The heat of a drone's power electronics has to leave its sealed body through a belly hatch, which this piece also closes. Origin: the middle of the hatch, on the belly's outer face, with y aft along the body. The hatch is 44 x 210 mm, and the belly is flat for 32 mm to each side. On the inner side lie a converter, 35.5 x 111 mm, centred at y 48, and four speed controllers of 20 x 44 at x ±10.75, y −81 and −32. The converter's M3 x 14 screws stand at x ±13.8, y 12 and 84, and reach 4.1 mm below the belly. Ten M3 threads in the body lie at x ±26.5, y −110, −77, −27, 7 and 110. Expect 43 W. A fan and duct below leave 19.6 mm of depth and blow along y; neighbours limit the length to y −119.5 and 123. Rain reaches the outside. We need 60 a year.

Sixty pieces suit a stock 6063 profile, sawn to 238 mm; only the groove and holes are machined. It is 66 mm wide and 19 deep, with a 4 mm base and ten fins of 1.2 mm.

The fins give 10 x 2 x 15 x 238 = 71,000 mm². With about 30 W/m²K in the fan's air, 43 W warms them by some 20 K, to be tested. They keep to the middle 42.6 mm, so the screws and their washers find flat flanges beside them.

The fin pitch of 4.6 mm puts the converter's tapped holes, at three pitches from the middle, exactly over gaps. The screws can then come through without meeting a fin.

A groove 2.5 mm wide and 1.4 deep holds a 2 mm sponge cord, squeezed by 0.6. It runs outside the hatch and the screws, yet within the belly's flat. Fourteen holes go through the base inside the cord, so the ten outer screws need bonded seal washers, and the converter's four a sealing patch on their threads. Anodising protects the metal from rain.

CAD program (CadQuery, mm):

```python
"""Heat sink. Closes the hatch. The converter and the four speed controllers lie on its flat face, and its fins are in the fan's air."""

import cadquery as cq

CORD_GLAND = 1.4
CORD_GROOVE = 2.5
M3_CLEAR = 3.4
SINK_Y, SINK_W, SINK_L, SINK_H, SINK_BASE = 53, 66, 238, 19, 4
FINS, FIN_T, FIN_PITCH = 10, 1.2, 4.6
SINK_SEAL, KEEL_STRIP_Y = (60.6, 229, 5), 1  # the cord runs round the hatch and its screws
CONVERTER_Y = 101
CONVERTER_SCREWS = [(x, y) for x in (-3 * FIN_PITCH, 3 * FIN_PITCH) for y in (-36, 36)]
CHEEK_PITCH = 50
STANDOFF_X = 26.5
STANDOFF_YS = (-100, -57, 60, 163)


def keel_screws():
    """(x, y) of the heat sink's screws, which go into the body's ten threads; y counts from the body's middle, 53 mm ahead of the hatch's."""
    return [(s * STANDOFF_X, y) for y in (KEEL_STRIP_Y - CHEEK_PITCH / 2, KEEL_STRIP_Y + CHEEK_PITCH / 2, *STANDOFF_YS[1:]) for s in (-1, 1)]


def rounded(size, out=0):
    """A rectangle of (width, length, radius), grown by out all round."""
    width, length, radius = size
    return cq.Sketch().rect(width + 2 * out, length + 2 * out).vertices().fillet(radius + out)


def cord_groove(size):
    outer = cq.Workplane("XY").placeSketch(rounded(size, CORD_GROOVE / 2)).extrude(-CORD_GLAND)
    inner = cq.Workplane("XY").placeSketch(rounded(size, -CORD_GROOVE / 2)).extrude(-CORD_GLAND)
    return outer.cut(inner)


def sink_outline():
    """The profile as (x, z), with its flat face on z = 0."""
    points = [(SINK_W / 2, -SINK_BASE), (SINK_W / 2, 0), (-SINK_W / 2, 0), (-SINK_W / 2, -SINK_BASE)]
    for k in range(FINS):
        x = (k - (FINS - 1) / 2) * FIN_PITCH
        points += [(x - FIN_T / 2, -SINK_BASE), (x - FIN_T / 2, -SINK_H), (x + FIN_T / 2, -SINK_H), (x + FIN_T / 2, -SINK_BASE)]
    return points


def sink_holes():
    """Its plain holes, and those that are tapped for the converter."""
    return [(x, y - SINK_Y) for x, y in keel_screws()], [(x, y + CONVERTER_Y - SINK_Y) for x, y in CONVERTER_SCREWS]


plain, threaded = sink_holes()
sink = (
    cq.Workplane("XZ")
    .polyline(sink_outline())
    .close()
    .extrude(SINK_L / 2, both=True)
    .cut(cord_groove(SINK_SEAL))
    .copyWorkplane(cq.Workplane("XY"))
    .pushPoints(plain)
    .circle(M3_CLEAR / 2)
    .cutBlind(-SINK_BASE)
    .copyWorkplane(cq.Workplane("XY"))
    .pushPoints(threaded)
    .circle(3 / 2)  # M3
    .cutBlind(-SINK_BASE)
)

result = sink
```
